- Gas leaves the last surface-mounted component of a row through its side port. This part takes it from there into a welded tube line.
- Datum: centre of that port on the part's top face; x points towards the tube.
- Tube line: 6 x 0.8 mm (at six outlets, a fitting with a 0.7 mm wall), along x, axis 5.5 mm below the top face. The butt weld is at x = 17.75, and takes up 0.07 mm of each end. The orbital welder needs 6 mm of straight end.
- Component: its base covers the top up to x = 6.5. Two M4 screws come down at x = 3.15, y = ±10.9, reaching 4.9 mm deep.
- Seal: a metal C-ring in 0.076 mm foil. The component's recess is 7.4 x 0.6 mm; the closed space must be 1.276 mm high and open to test helium.
- Deck: 15 mm below the top face, tapped M3 at x = 7.5, y = ±6.5. Welding may leave the part 0.2 mm out of place.
- The block before it ends at x = -4.15.
- Vacuum to 10 bar of O2, CF4, argon or nitrogen; 5,100 a year.

This block turns gas from a vertical port into a horizontal tube, so two straight drillings at right angles are enough. A 4.6 mm hole goes down from the port and a 4.4 mm hole comes in through the tube stub.

The stub is milled in one piece with the block from 316L bar. That leaves one butt weld, and the stub has the tube's 0.8 mm wall. The model shows the stub as welded; it is cut 0.07 mm longer, to x = 17.82. The body stops at x = 11.75, which gives the welder its 6 mm of straight end and still leaves 1.25 mm of metal behind the screw counterbores.

Two M3 screws hold the block from above. The component's base partly covers their heads, so these are sunk 3.5 mm deep. Their 3.4 mm holes let the block shift 0.2 mm, and the welded line can lie on the deck without being forced.

The seal recess is 0.6 mm deep, which makes up the 1.276 mm space with the component's recess and the foil. The block ends 3.6 mm from the port centre, where a 3 mm wide groove lets helium reach the seal. All surfaces are electropolished.

The model, in FreeCAD:

```python
"""Weld block."""

from math import radians, tan

import FreeCAD as App
import Part
from FreeCAD import Vector

PITCH = 30.5
BASE = 28.5
BOLT = 10.9
PORT = 7.75
BORE = 4.6
SEAL_D = 7.4
SEAL_DEEP = 0.6
CLEAR_M3 = 3.4
CORE_M4 = 3.3
TAP_DEEP = 7
CORE_DEEP = 9.5
POINT = tan(radians(31))  # a drill's point, per mm of radius
PILOT = 2
BLOCK_H = 15
BLOCK_CORNER = 0.5
MOUNT_Y = 6.5
MOUNT_SINK = 6
MOUNT_DEEP = 3.5
LAND, LEAK_W, LEAK_DEEP = 3.6, 3, 0.4  # from a port to the end of its block, and the leak-test groove there
CENTRE = PITCH / 2  # from the origin to the middle of the component; below, to the port, the component's screws and the block's ends
NEAR = CENTRE - PORT
INNER = CENTRE - BOLT
END, BACK = NEAR + LAND, 4.25
TUBE_D, TUBE_WALL, TUBE_Z, STUB = 6, 0.8, 9.5, 6
TUBE_BORE = TUBE_D - 2 * TUBE_WALL
WELD = dict(ends=(-BACK, END), port=NEAR, bolt=(INNER, BOLT), stub=BACK + STUB)
DOWN = Vector(0, 0, -1)


def drilled(body, at, along, d, depth):
    hole = Part.makeCylinder(d / 2, depth, at, along)
    point = Part.makeCone(d / 2, 0, d / 2 * POINT, at + along * depth, along)
    return body.cut(hole.fuse(point))


def tapped_m4(body, at, along):
    body = drilled(body, at, along, CORE_M4, CORE_DEEP)
    return body.cut(Part.makeCylinder(2, TAP_DEEP, at, along))


def block(ends, port, bolt, stub):
    """The origin is on the deck, midway between the M3 screws; x points away from the tube, and the port is at x = 7.5.

    Its screws place it within 0.2; the two seals of a component allow 0.4.
    """
    x0, x1 = ends
    y, c = BASE / 2, BLOCK_CORNER
    plan = [
        Vector(x0 + c, -y, 0),
        Vector(x1 - c, -y, 0),
        Vector(x1, -y + c, 0),
        Vector(x1, y - c, 0),
        Vector(x1 - c, y, 0),
        Vector(x0 + c, y, 0),
        Vector(x0, y - c, 0),
        Vector(x0, -y + c, 0),
    ]
    body = Part.Face(Part.makePolygon(plan + plan[:1])).extrude(Vector(0, 0, BLOCK_H))

    for side in (-1, 1):
        at = Vector(0, side * MOUNT_Y, BLOCK_H)
        body = body.cut(Part.makeCylinder(CLEAR_M3 / 2, BLOCK_H, at, DOWN))
        body = body.cut(Part.makeCylinder(MOUNT_SINK / 2, MOUNT_DEEP, at, DOWN))
        body = tapped_m4(body, Vector(bolt[0], side * bolt[1], BLOCK_H), DOWN)

    body = body.fuse(Part.makeCylinder(TUBE_D / 2, stub, Vector(0, 0, TUBE_Z), Vector(-1, 0, 0)))
    body = drilled(body, Vector(-stub, 0, TUBE_Z), Vector(1, 0, 0), TUBE_BORE, stub + port)

    top = Vector(port, 0, BLOCK_H)
    body = body.cut(Part.makeCylinder(SEAL_D / 2, SEAL_DEEP, top, DOWN))
    body = body.cut(Part.makeBox(SEAL_D, LEAK_W, LEAK_DEEP, Vector(port, -LEAK_W / 2, BLOCK_H - LEAK_DEEP)))
    body = drilled(body, top, DOWN, BORE, BLOCK_H - TUBE_Z + PILOT)
    return body.removeSplitter()


result = block(**WELD)
Part.show(result)
```
